- Holds a guide roller above the end of a forklift's outer mast channel, where it supports the sliding inner mast.
- Datum: the middle of the channel's web, and the channel's upper end.
- The channel has 108 mm of room between its flanges, and its web is 16 mm thick.
- Roller centre: 25 mm forward, 50 mm above the end. Its steel stub has a 40 mm spigot.
- Roller load: 28 kN forward, about 30 mm inboard of the web's inner face.
- A bronze pad, 20 × 25 × 70 mm, stands behind the inner mast's track with its middle 59.5 mm to the rear and 44 mm up. It must be adjustable by 2 mm, to set a 0.5 mm gap.
- A cross member of the inner mast comes down to 109 mm above the end.
- The roller goes in together with the inner mast, so the carrier has to be removable.
- 120 a year.

The 28 kN act above the channel's end, so I let the part plug into the channel. It is a 15 mm S355 plate, 107.5 mm wide, that lies against the web between the flanges with 0.25 mm of play at each side. It reaches 211 mm down, so the front flange takes 28 × 261 / 211 = 35 kN at the top and the rear one 7 kN at the foot. Four M10 screws hold it to the web against the roller's twist.

Above the end the plate widens to the front round the roller's stub and to the rear for the pad, and stops at 84 mm. Bending at the channel's end is 28 × 50 = 1,400 N m, or 48 MPa. The roller is 23 mm off the plate's middle, and that twist adds 88 MPa of shear.

The outline is cut from plate. The 40 mm hole is bored for the spigot, which is then welded. The pad's two holes are 13 mm for M8 screws, so it can be set 2.5 mm each way.

The model, in FreeCAD:

```python
"""Roller carrier. It lies between the outer channel's flanges, which take the head roller's load.

x runs to the rear, y to the right and z up, from the floor under the truck's drive axle. The middle of the channel's web is at x = -308, and its upper end at z = 2126.
"""

import math
import FreeCAD as App
import Part
from FreeCAD import Vector

CHANNEL, CHANNEL_WALL = (140, 55), 16
OUTER_X, OUTER_Y, OUTER_Z = -308, 345, (160, 2126)  # middle of the web, its back, its ends
ROLLER_D = 107.6
HEAD_ROLLER_Z = 2176
TRACK = (20, 35)
TRACK_GAP = 5
CARRIER_T = 15
CARRIER_Z = (1915, 2210)
CARRIER_SPIGOT = 40
WEAR_PAD, WEAR_PAD_Z, WEAR_PAD_PLAY = (20, 25), (2135, 2205), 0.5


def grid(us, vs):
    return [(u, v) for u in us for v in vs]


def around(size, middle=0.0):
    return middle - size / 2, middle + size / 2


TRACK_X = OUTER_X + CHANNEL[0] / 2 - CHANNEL_WALL - TRACK_GAP - TRACK[0]
HEAD_ROLLER_X, CARRIER_Y = TRACK_X - 0.2 - ROLLER_D / 2, OUTER_Y - CHANNEL_WALL - CARRIER_T
WEAR_PAD_X = TRACK_X + TRACK[0] + WEAR_PAD_PLAY
CARRIER_HOLES = grid(around(44, OUTER_X), (1945, 2050))
WEAR_PAD_HOLES = grid([WEAR_PAD_X + WEAR_PAD[0] / 2], around(40, sum(WEAR_PAD_Z) / 2))
SETTING_HOLE = 13


def outline(corners, level):
    """A face through corners; a third number rounds that corner."""
    spots, runs = [Vector(c[0], level, c[1]) for c in corners], []
    for k, (corner, here) in enumerate(zip(corners, spots)):
        if len(corner) == 2:
            runs.append([here])
            continue
        back, on = (spots[k - 1] - here).normalize(), (spots[(k + 1) % len(spots)] - here).normalize()
        half, radius = back.getAngle(on) / 2, corner[2]
        reach = radius / math.tan(half)
        middle = here + (back + on).normalize() * (radius / math.sin(half) - radius)
        runs.append([here + back * reach, middle, here + on * reach])
    edges = []
    for run, following in zip(runs, runs[1:] + runs[:1]):
        if len(run) == 3:
            edges.append(Part.Arc(*run).toShape())
        if (run[-1] - following[0]).Length > 1e-6:
            edges.append(Part.LineSegment(run[-1], following[0]).toShape())
    return Part.Face(Part.Wire(edges))


def flat(span, corners, *patterns):
    """A piece cut from plate, with its (diameter, centres) holes."""
    low, high = span
    plate = outline(corners, low).extrude(Vector(0, high - low, 0))
    for diameter, centres in patterns:
        for x, z in centres:
            plate = plate.cut(Part.makeCylinder(diameter / 2, high - low, Vector(x, low, z), Vector(0, 1, 0)))
    return plate


(front, rear), (low, high), neck = around(CHANNEL[0] - 2 * CHANNEL_WALL - 0.5, OUTER_X), CARRIER_Z, OUTER_Z[1] + 4
nose, tail = HEAD_ROLLER_X - 38, WEAR_PAD_X + WEAR_PAD[0] + 8
corners = [(front, low), (rear, low), (rear, neck, 3), (tail, neck, 4), (tail, high, 8), (nose, high, 25), (nose, neck + 14, 10), (front, neck, 10)]

result = flat((CARRIER_Y, CARRIER_Y + CARRIER_T), corners, (CARRIER_SPIGOT, [(HEAD_ROLLER_X, HEAD_ROLLER_Z)]), (10, CARRIER_HOLES), (SETTING_HOLE, WEAR_PAD_HOLES))
Part.show(result)
```
